Joins the waist reducer of a robot to its shoulder casting. Datum: reducer's output face, z up, 0° forward.

- Reducer output: Ø62, eight M4 on Ø46, a Ø3 clocking pin on the same circle at 157.5°, standing 4 proud.
- Fixed plate below: top at z = -2.
- Shoulder: seat at z = 12, Ø116, centring bore Ø62 H7 x 4. M5 screws on Ø94 at ±25° and at 100° to 260° in steps of 32°.
- Cable sleeve on the axis: Ø20, reaching z = 15, with a flange Ø30 x 2 on the output face.
- Hardened stop pin Ø8 at radius 42, 0°, reaching down to z = -10. In a crash it takes 7.4 kN, centred at z = -6.
- Gauge pin Ø4 on Ø108 at -80°.
- The joint also sees 350 N m of tilting in a crash.

Everything here is concentric and must run true, so the flange is turned from 6061-T6 and then drilled. A casting would need all of the same cuts.

The body is Ø116 and 13.5 thick, from z = -1.5 to the seat at 12. That leaves 0.5 over the fixed plate. Its lower rim reaches 1.5 down round the output and centres on it; a 3 mm spigot on top centres the shoulder. The M4 heads are sunk 6 deep, below the spigot's top, and 9 mm of metal stays under them.

The stop pin is pressed right through. Over the full 13.5 mm the hole's wall sees an estimated 250 MPa, evened out, where this alloy bears about 380. A shallower hole would raise that quickly, because the blow lands below the face.

A stepped bore, Ø30.2 then Ø20.5, shuts in the sleeve's flange. The M5 threads run through the body.

The part in CadQuery (millimetres):

```python
"""Waist flange. Heights count from the underside of the robot's foot, so the reducer's output face lies at z = 205."""

import math
import cadquery as cq

ORIGIN_PIN = 4


def bolt_circle(diameter, count, start=0):
    turns = [math.radians(start + 360 * k / count) for k in range(count)]
    return [(diameter / 2 * math.cos(t), diameter / 2 * math.sin(t)) for t in turns]


CLEARANCE = 4.5
DRILL_POINT, REAM_RUN_OUT, REAM_STOCK = 140, 1, 0.2  # degrees, mm, mm
LEAD_IN = 0.5
SPIGOT_PLAY = 0.04
GEAR_OUTPUT, GEAR_BORE = 62, 21
OUT_BOLT_CIRCLE, OUT_BOLT_COUNT = 46, 8
CLOCK_PIN = (3, 8)  # clocks each link to its reducer's output
SLEEVE_PLAY = 1
SLEEVE_FLANGE = 2
SLEEVE_RIM = 9
WAIST_PIN, WAIST_PIN_R, PIN_PRESS = (8, 22), 42, 0.03  # pressed right through the flange, flush with its top
J1_ORIGIN_CIRCLE, J1_ORIGIN_TURN = 108, -80  # the gauge pin's hole in the collar
COLLAR_D = 116
COLLAR_SEAT = 217
COLLAR_SPIGOT = (62, 3)
COLLAR_BOLTS = [bolt_circle(94, 1, turn)[0] for turn in (*range(100, 261, 32), -25, 25)]

J1_OUTPUT, WAIST_TOP, WAIST_GRIP = 205, COLLAR_SEAT + COLLAR_SPIGOT[1], 9
WAIST_UNDERSIDE = J1_OUTPUT - 1.5
WAIST_HEIGHT = WAIST_TOP - J1_OUTPUT

collar_r = COLLAR_D / 2
spigot_r = (COLLAR_SPIGOT[0] - SPIGOT_PLAY) / 2
output_r = GEAR_OUTPUT / 2
rim_r = (GEAR_BORE + SLEEVE_RIM + 0.2) / 2
bore_r = (GEAR_BORE - SLEEVE_PLAY / 2) / 2
sleeve_top = J1_OUTPUT + SLEEVE_FLANGE

# A half section (radius, z) turned about z.
blank = (
    cq.Workplane("XZ")
    .polyline([
        (collar_r - LEAD_IN, WAIST_UNDERSIDE),
        (collar_r, WAIST_UNDERSIDE + LEAD_IN),
        (collar_r, COLLAR_SEAT - LEAD_IN),
        (collar_r - LEAD_IN, COLLAR_SEAT),
        (spigot_r, COLLAR_SEAT),
        (spigot_r, WAIST_TOP - LEAD_IN),
        (spigot_r - LEAD_IN, WAIST_TOP),
        (bore_r + LEAD_IN, WAIST_TOP),
        (bore_r, WAIST_TOP - LEAD_IN),
        (bore_r, sleeve_top + LEAD_IN),
        (bore_r + LEAD_IN, sleeve_top),
        (rim_r, sleeve_top),
        (rim_r, J1_OUTPUT + LEAD_IN),
        (rim_r + LEAD_IN, J1_OUTPUT),
        (output_r, J1_OUTPUT),
        (output_r, WAIST_UNDERSIDE + LEAD_IN),
        (output_r + LEAD_IN, WAIST_UNDERSIDE),
    ])
    .close()
    .revolve(360, (0, 0, 0), (0, 1, 0))
)

top = cq.Workplane("XY", origin=(0, 0, WAIST_TOP))
seat = cq.Workplane("XY", origin=(0, 0, COLLAR_SEAT))

piece = (
    blank
    # screws into the reducer's output
    .copyWorkplane(top)
    .pushPoints(bolt_circle(OUT_BOLT_CIRCLE, OUT_BOLT_COUNT))
    .cboreHole(CLEARANCE, 8, WAIST_HEIGHT - WAIST_GRIP)
    # M5 threads for the collar
    .copyWorkplane(seat)
    .pushPoints(COLLAR_BOLTS)
    .hole(5)
    # waist pin
    .copyWorkplane(seat)
    .pushPoints([(WAIST_PIN_R, 0)])
    .hole(WAIST_PIN[0] - PIN_PRESS)
    # gauge pin
    .copyWorkplane(seat)
    .pushPoints(bolt_circle(J1_ORIGIN_CIRCLE, 1, J1_ORIGIN_TURN))
    .hole(ORIGIN_PIN)
)

# The clock pin's blind hole, between two screws of the output
clock_r, clock_depth = CLOCK_PIN[0] / 2, CLOCK_PIN[1] / 2 + 0.5
pilot_r, pilot_depth = (CLOCK_PIN[0] - REAM_STOCK) / 2, clock_depth + REAM_RUN_OUT
drill_tip = pilot_depth + pilot_r / math.tan(math.radians(DRILL_POINT / 2))
clock_x, clock_y = bolt_circle(OUT_BOLT_CIRCLE, 1, 180 - 180 / OUT_BOLT_COUNT)[0]
clock_hole = (
    cq.Workplane("XZ")
    .polyline([
        (0, 0),
        (clock_r, 0),
        (clock_r, clock_depth),
        (pilot_r, clock_depth),
        (pilot_r, pilot_depth),
        (0, drill_tip),
    ])
    .close()
    .revolve(360, (0, 0, 0), (0, 1, 0))
    .translate((clock_x, clock_y, J1_OUTPUT))
)

result = piece.cut(clock_hole)
```
